Design the sheet from which a motor's 15 mm long stator core is stacked. The core is glued on a hub of 37.92 mm diameter, which has a keyway 3 mm wide with its floor 18 mm from the axis. Outside it turn 26 magnets on a 61.9 mm bore, with a 0.45 mm air gap to be kept over a 0.05 mm lacquer film. There are 24 teeth. Each carries six turns of 1.1 mm wire in a single layer, laid through the slot's opening, and every slot wall gets 0.15 mm of insulation. A tooth carries a peak flux of 70 µWb at up to 542 Hz. The kit's price matters. Output is 2,000 cores a year.

At 542 Hz the sheet must be thin, but every halving of thickness doubles the press strokes. I choose 0.35 mm M270-35A, 43 to a core, with bonding varnish already on the strip. Some 86,000 identical blanks a year justify a progressive die.

The outside is 60.9 mm, which leaves room for the lacquer. A tooth is 3.2 mm wide, so 70 µWb through 3.2 x 15 mm gives 1.5 T. Half of that flux goes each way round the yoke, whose 2.6 mm is ample. The slot mouth is 1.7 mm wide, or 1.4 mm once insulated, and passes the 1.1 mm wire. The crowns are 6.3 mm wide and hold the coil in; their underside lies 29.5 mm from the axis, just beyond the sixth turn.

Each slot has a round floor and 0.3 mm corner radii. The 38 mm bore leaves a glue line on the hub, and a 2.9 mm tab clocks every sheet in the keyway with 0.2 mm left under it.

CAD program (FreeCAD, mm):

```python
"""Lamination."""

import math

import FreeCAD as App
import Part
from FreeCAD import Vector

TEETH = 24
TOOTH_PITCH = 360 / TEETH
STATOR_D = 61
SHEET = 0.35
LACQUER_T = 0.05  # anti-rust film on the bare ends of the teeth
CORE_D = STATOR_D - 2 * LACQUER_T
SLOT_MOUTH = 1.7  # between two crowns, with parallel sides
CROWN_X = 29.5  # underside of a tooth's crown
TOOTH_W, FLOOR_CENTRE, SLOT_R = 3.2, 23, 0.3
FLOOR_R = FLOOR_CENTRE * math.sin(math.radians(TOOTH_PITCH / 2)) - TOOTH_W / 2  # a slot's floor is round
CORE_BORE = 38
KEY_W, KEY_X = 2.9, 18.2  # the tab that clocks each sheet on the hub
HUB_D = 40  # the hub's shoulder in front of the core, not its 37.92 seat; here it only ends the tab's rectangle inside the yoke
ORIGIN, Z_AXIS = Vector(0, 0, 0), Vector(0, 0, 1)


def flank(x, y):
    """A place beside the slot that is centred on +x: x along the tooth on its left, y out from that tooth's middle."""
    return App.Rotation(Z_AXIS, TOOTH_PITCH / 2).multVec(Vector(x, -y, 0))


def mouth_corner(x):
    """Where a slot's mouth meets the line across the tooth at x."""
    half = math.radians(TOOTH_PITCH / 2)
    return x, (x * math.sin(half) - SLOT_MOUTH / 2) / math.cos(half)


def slot_cutter():
    """A slot, as deep as the sheet: round floor, flanks, the crowns' undersides and the mouth."""
    corners = [(FLOOR_CENTRE * math.cos(math.radians(TOOTH_PITCH / 2)), TOOTH_W / 2), (CROWN_X, TOOTH_W / 2),
               mouth_corner(CROWN_X), mouth_corner(STATOR_D / 2 + 1)]
    side = [flank(*corner) for corner in corners]
    other = [Vector(point.x, -point.y, 0) for point in side]
    floor = Part.Arc(other[0], Vector(FLOOR_CENTRE - FLOOR_R, 0, 0), side[0]).toShape()
    outline = Part.Wire([floor] + Part.makePolygon(side + other[::-1]).Edges)
    slot = Part.Face(outline).extrude(Vector(0, 0, SHEET))
    middles = [point + Vector(0, 0, SHEET / 2) for point in side[1:3] + other[1:3]]
    edges = [e for e in slot.Edges if any(e.CenterOfMass.distanceToPoint(m) < 0.001 for m in middles)]
    return slot.makeFillet(SLOT_R, edges)


def toothed_disc(diameter):
    slot = slot_cutter()
    # the cylinder's seam is turned into a slot, so that it splits no tooth
    disc = Part.makeCylinder(diameter / 2, SHEET).rotated(ORIGIN, Z_AXIS, TOOTH_PITCH / 2)
    return disc.cut([slot.rotated(ORIGIN, Z_AXIS, (k + 0.5) * TOOTH_PITCH) for k in range(TEETH)])


disc = toothed_disc(CORE_D)

key = Part.makeBox(HUB_D / 2 - KEY_X, KEY_W, SHEET, Vector(KEY_X, -KEY_W / 2, 0))
key = key.makeFillet(SLOT_R, [e for e in key.Edges if e.BoundBox.ZLength > SHEET / 2])

# the bore leaves the key standing
bore = Part.makeCylinder(CORE_BORE / 2, SHEET).cut(key)
lamination = disc.cut(bore)

result = lamination
Part.show(result)
```
